- Leads one runner of a stretcher into its guide under a drone, as two people push it in on rough ground.
- Datum: end of the guide, at the corner of its web's inner face (y = 0) and its floor's top (z = 0). x points out toward the crew, and the runner lies on the −y side.
- Guide: 6061 aluminium channel on its side, 4 mm walls, 35 mm high and 20 mm wide, so its floor ends at y = −16. It is part of the welded landing gear, which is heat treated to T6 with this piece already welded on.
- Runner: 30 mm wide and 20 mm high, with a sloping nose. At home it runs from y = −1.5 to −31.5, with its underside at z = 5, on a 5 mm plastic strip whose bevelled end at the guide's mouth lifts it there.
- Cross tubes of the stretcher: they lie across both runners and pass over the funnel, at home with their underside at z = 37. The first begins 37.5 mm behind the foot of the nose's slope.
- It must gather a nose that arrives up to 20 mm too far toward +y, or 20 mm too low. A second funnel on the other guide takes errors toward −y.
- Load: about 480 N down at the mouth, if one nose takes half of the loaded stretcher.
- Mud and rain. 30 a year.

Errors come from one side and from below, so two surfaces are enough: a ramp and a flared wall. I cut both from one 3 mm sheet of 6061 with a single bend of 4 mm inside radius, which this alloy takes without cracking in its soft O temper.

The piece is 95 mm long. Its wall flares by 16° and its floor falls by 15°, which opens the mouth by about 25 mm each way, 5 mm more than asked. The floor widens to 70 mm at the mouth, so a nose that is off line still lands on it.

The wall's top edge slopes from z = 29 at the guide to z = 12 at the mouth, for the sake of a nose that is 20 mm low. When the first cross tube reaches the mouth, the ramp has lifted such a nose by only 3 or 4 mm. The tube's underside is then at about z = 20. It would strike a wall that is level at z = 29, but passes about 8 mm above this one. The wall still catches the runner's side, and stands at least 30 mm above the floor all along.

The stretcher's round end tube goes in 200 mm ahead of the runners, and with the stretcher 20 mm low its underside is at z = 15.5. It too clears the wall at the mouth, and then slides up the slope onto the guide.

The wall also carries load. With 480 N at the mouth, the root sees 480 × 95 = 46 N m. A flat 3 mm floor would yield at once. Together with a wall 30 mm high it forms an angle section of about 840 mm³. That gives 55 MPa, or about 70 MPa because an angle also bends sideways.

The weld sees more, since only 16 mm of the floor meets the guide. There the section is about 760 mm³, which gives 60 MPa, or about 80 MPa with the sideways bending. The middle of the nose also stands 16.5 mm from the wall, and the twist of 480 × 16.5 = 7.9 N m adds about 54 MPa of shear. Together that is about 125 MPa.

5052, the usual sheet for bent pieces, wouldn't hold this: the landing gear's heat treatment leaves it soft, and then it yields at 65 to 90 MPa. The same treatment hardens 6061 to T6, which yields at about 240 MPa, nearly twice the stress at the weld.

The second funnel is this one mirrored, and the same tubes cross it, so I ask its designer for the same sloping edge and the same 6061.

The rear edges are cut to the compound angle, so they meet the square end of the guide and can be welded there.

The model, in build123d:

```python
"""Far funnel, drawn with its floor level and its wall along x. In place it is turned 15 degrees about y, so that its mouth falls, and then 16 degrees
about z, toward +y. Its origin then lies 0.8 outside the guide's end and 1 below the top of the guide's floor.
The sheet is 6061-O, which the landing gear's heat treatment hardens to T6."""

from math import cos, radians, sin, tan
from build123d import *

GUIDE_PLAY = 1.5
FUNNEL_LENGTH, FUNNEL_FLARE, FUNNEL_RAMP, FUNNEL_WALL_H, FUNNEL_MOUTH, FUNNEL_T, FUNNEL_BEND_R = 95, 16, 15, 30, 70, 3, 4  # 25 aside and 25 down at the mouth
FUNNEL_WALL_DROP = 17  # of the wall's top edge, from guide to mouth, so that the cross tubes of a low stretcher clear it
RUNNER_SIZE = (30, 20)


def polar(r, angle):
    return r * cos(radians(angle)), r * sin(radians(angle))


FUNNEL_GAP = FUNNEL_T * sin(radians(FUNNEL_FLARE))  # at the inner edge of its wall, which the weld fills


def funnel_outlines():
    """The floor (x, y) and the wall (x, z), each from the bend. The wall's inner face is y = 0 and the floor's top z = 0; their rear edges meet the guide."""
    flare, ramp = radians(FUNNEL_FLARE), radians(FUNNEL_RAMP)
    start, r, throat = FUNNEL_T * tan(ramp), FUNNEL_BEND_R, RUNNER_SIZE[0] + GUIDE_PLAY
    rear = lambda y: (start + (y * sin(flare) - FUNNEL_GAP) / cos(flare) / cos(ramp), y)
    floor = [(start, -r), (FUNNEL_LENGTH, -r), (FUNNEL_LENGTH - FUNNEL_MOUTH * tan(flare), -FUNNEL_MOUTH), rear(-throat), rear(-r - FUNNEL_T)]
    top = (FUNNEL_WALL_H - FUNNEL_WALL_DROP) / cos(ramp) + FUNNEL_LENGTH * tan(ramp)
    wall = [(start, r), (FUNNEL_LENGTH, r), (FUNNEL_LENGTH - top * tan(ramp), top - top * tan(ramp) ** 2),
            polar(FUNNEL_WALL_H, 90 + FUNNEL_RAMP), polar(r + FUNNEL_T, 90 + FUNNEL_RAMP)]
    return floor, wall


side = 1

floor, wall = funnel_outlines()
with BuildPart() as part:
    with BuildSketch():
        Polygon(*floor, align=None)
    extrude(amount=FUNNEL_T, dir=(0, 0, -1))
    with BuildSketch(Plane.XZ):
        Polygon(*wall, align=None)
    extrude(amount=FUNNEL_T, dir=(0, 1, 0))
    with BuildSketch(Plane.YZ.offset(floor[0][0])):
        with Locations((-FUNNEL_BEND_R, FUNNEL_BEND_R)):
            Circle(FUNNEL_BEND_R + FUNNEL_T)
            Circle(FUNNEL_BEND_R, mode=Mode.SUBTRACT)
            Rectangle(FUNNEL_MOUTH, FUNNEL_MOUTH, align=(Align.MIN, Align.MAX), mode=Mode.INTERSECT)
    extrude(amount=FUNNEL_LENGTH - floor[0][0])
    if side < 0:
        mirror(about=Plane.XZ, mode=Mode.REPLACE)

result = part.part
```
